Background: a toy quadcopter has a car-like body, and a red LED inside its tail should show through the sloping left shoulder.

Requirements, with x left of centre, y to the tail and z up, in mm:
- Fill an opening whose corners in plan are (20.6, 32.4), (27.6, 30.8), (26.6, 33.6) and (20.6, 37.6). Its sides are vertical.
- Lie flush with the shoulder, a flat face that falls outward at 39° and passes through x 34, z 28.8. The shell there is 1.15 thick.
- Go in from below, before the shell is closed, and not come out upward.
- Pass light from an LED near (14.8, 26.5, 38.5), and look dark when it is off.
- Survive knocks in a bag.
- 100,000 a year.

The lamp is a small flat window, so the questions are how it stays in and how it stays flush. The pane follows the opening with 0.1 to 0.17 mm of clearance and is cut off along the 39° slope. It is 2.2 mm thick, enough to pass through the shell and join a flange below.

The flange is 1 mm thick and reaches about 1.6 to 2 mm forward of the opening and 1.2 mm behind it, under the shell. Glue goes on both hidden faces, with 0.05 mm left for it, and the flange stops the lamp from coming out upward. The opening's sides are vertical and the pane's only narrow upward, so it rises straight in from below.

A knock pushes the lamp inward, though, and there only the glue holds it. Glue along the front edge alone would be too weak: 10 N on the pane's rear corner, 5.8 mm from the middle of a glue strip about 8 mm long and 1.8 mm wide, makes 58 N mm; over 8 × 1.8² / 6 = 4.3 mm³ that is about 13 MPa at the strip's edge, too much to trust to glue that is being peeled. So the flange also reaches under the shell behind the opening's rear edge, and both ends are held. The same knock then falls beside the rear strip, which is about 6.5 mm long and 1.2 mm wide, and 3.3 mm along from its middle. Even if that strip carries the whole load, it sees 10 / (6.5 × 1.2) = 1.3 MPa, and 10 × 3.3 / (1.2 × 6.5² / 6) = 3.9 MPa more at its end. That is about 5 MPa instead of 13, and the front strip keeps the lamp from tipping and peeling. The rear flange can't be much wider, as the shell's rear wall stands only 0.3 mm behind it.

Injection-moulded polycarbonate, tinted dark, hides the inside when the LED is off, lets the light through when it is on, and is tough enough for a corner that gets knocked. The lamp's sides are 2.2 / cos 39° = 2.8 mm high and would drag in the mould if they were upright, so they narrow upward by 0.5°. As the lamp slopes, its clearance grows from 0.1 mm at the low outer end to 0.17 mm at the high inner one.

CAD program (CadQuery, mm):

```python
"""Left tail lamp."""

import math
import cadquery as cq

WALL = 1.0
CANOPY_WALL = 1.15
SHOULDER_HIGH, SHOULDER_SLOPE = (34, 28.8), 39
TAIL_LAMP = [(20.6, 32.4, 0.4), (27.6, 30.8, 0.4), (26.6, 33.6, 1), (20.6, 37.6, 0.4)]


def lean(height, draft):
    return abs(height) * math.tan(math.radians(draft))


def inset(points, depth):
    """The outline moved inward; corner radii follow."""
    moved = []
    for k, (x, y, r) in enumerate(points):
        before, here, after = (cq.Vector(*q[:2]) for q in (points[k - 1], (x, y), points[(k + 1) % len(points)]))
        a, b = (cq.Vector(-v.y, v.x).normalized() for v in (here - before, after - here))
        spot = here + (a + b) * (depth / (1 + a.dot(b)))
        moved.append((spot.x, spot.y, max(r - depth, 0.3)))
    return moved


def outline(points, height):
    """A wire at a height through (x, y, corner radius)."""
    wire = cq.Wire.makePolygon([cq.Vector(x, y, height) for x, y, r in points], close=True)
    for x, y, r in points:
        corner = min(wire.Vertices(), key=lambda v: math.hypot(v.X - x, v.Y - y))
        wire = wire.fillet2D(r, [corner])
    return wire


def prism(points, start, end, draft):
    """An outline drawn upward; it narrows toward the end."""
    top = inset(points, lean(end - start, draft))
    return cq.Workplane(obj=cq.Solid.makeLoft([outline(points, start), outline(top, end)], True))


def slab(top, bottom):
    """The layer between two depths under the shoulder."""
    slope = math.radians(SHOULDER_SLOPE)
    shoulder_plane = cq.Plane(
        origin=(SHOULDER_HIGH[0], 0, SHOULDER_HIGH[1]),
        xDir=(0, 1, 0),
        normal=(math.sin(slope), 0, math.cos(slope)),
    )
    return cq.Workplane(shoulder_plane).workplane(offset=-top).center(30, 15).rect(60, 50).extrude(top - bottom)


# The sides narrow upward from just under the lamp's lowest point, for draft
pane = prism(inset(TAIL_LAMP, 0.1), 31, 41, 0.5).intersect(slab(0, CANOPY_WALL + 0.05 + WALL))

# The flange is bonded under the shoulder, in front of the opening and behind it
flange = prism(
    [(21.2, 30.2, 0.5), (27.4, 29.2, 0.5), (25.7, 35.7, 0.5), (21.2, 38.7, 0.5)], 31, 41, 0.5
).intersect(slab(CANOPY_WALL + 0.05, CANOPY_WALL + 0.05 + WALL))

result = flange.union(pane)
```
